Behind a gripper's fingertip a small lever rests against the last phalanx. A spring has to keep it there, and let it swing away when the tip curls round work. Datum: the joint's axis; x to the back, y up, z across; mm.
- Holding moment at rest: at least 20 N mm. Travel: 92°, clockwise seen from +z.
- Space: over an 8 mm collar, between z −2.75 and 2.75.
- Phalanx: a 1.2 mm hole, parallel to y, at x 4.6, z 2.1, starting at y 5.4 and running upwards.
- Lever: a 1.2 mm hole, parallel to z, at x 6.08, y −2.68, from z −2.75 to −5.75.
- Neither end may slip out during the travel.
- 600 a year, greased, dry indoor air.

I wind a torsion spring from 0.8 mm spring steel wire. Fitted, as the model shows it, it has a mean diameter of 9.6 mm and 4.94 turns, and is about 5 mm long in the 5.5 mm available. Its free shape, the one to wind, has 48° less: 4.81 turns at a mean diameter of 9.87 mm, with the lever's leg 48° anticlockwise of its drawn place, seen from +z. Wound as drawn, it would have no preload and would not hold the lever. Its rate is close to 27 N mm per radian, so 48° of preload holds the lever with about 23 N mm.

At the end of travel the wire is wound by 140° and reaches about 1,400 MPa. That is the cost of so small a coil, and I would test it for fatigue. The lever's swing closes the coil, whose inside shrinks from 8.8 to 8.3 mm and still clears the collar.

The ends differ because the holes do. One leg is straight, 9.5 mm long, and stands 4.1 mm deep in the phalanx. The other runs 3.4 mm, turns through a 1.2 mm bend and goes 2.75 mm into the lever, stopping 0.25 mm short of its far face.

The model, in CadQuery:

```python
"""Top spring, drawn as fitted with the lever at rest: wound up by 48 degrees from its free shape."""

import cadquery as cq

WIRE = 0.8
COIL_PITCH = 0.85
TOP_COIL_R = 4.8
Z = cq.Vector(0, 0, 1)

HOOK_LEG, HOOK_R, HOOK_LEAVES = 3.4, 1.2, 20
TOP_COIL_Z = 2.1
FIXED_LEG = 9.5
HOOK_END = 2.2
COIL_DEGREES = 5 * 360 - HOOK_LEAVES


def coil_path():
    """The wire's centre line: fixed leg, coil winding clockwise toward -z, hook leg, bend and hook."""
    coil = cq.Wire.makeHelix(COIL_PITCH, COIL_PITCH * COIL_DEGREES / 360, TOP_COIL_R).Edges()[0]
    coil = coil.moved(cq.Location(cq.Plane((0, 0, TOP_COIL_Z), (1, 0, 0), (0, 0, -1))))
    tangents = [coil.tangentAt(end) for end in (0, 1)]
    enters, leaves = (cq.Vector(t.x, t.y, 0).normalized() for t in tangents)

    leg_end = coil.endPoint() + leaves * HOOK_LEG
    bend_end = leg_end + (leaves - Z) * HOOK_R
    return cq.Wire.assembleEdges(
        [
            cq.Edge.makeLine(coil.startPoint() - enters * FIXED_LEG, coil.startPoint()),
            coil,
            cq.Edge.makeLine(coil.endPoint(), leg_end),
            cq.Edge.makeTangentArc(leg_end, leaves, bend_end),
            cq.Edge.makeLine(bend_end, bend_end - Z * HOOK_END),
        ]
    )


path = coil_path()
spring = (
    cq.Workplane(cq.Plane(path.positionAt(0), normal=path.tangentAt(0)))
    .circle(WIRE / 2)
    .sweep(path, transition="transformed")
)

result = spring
```
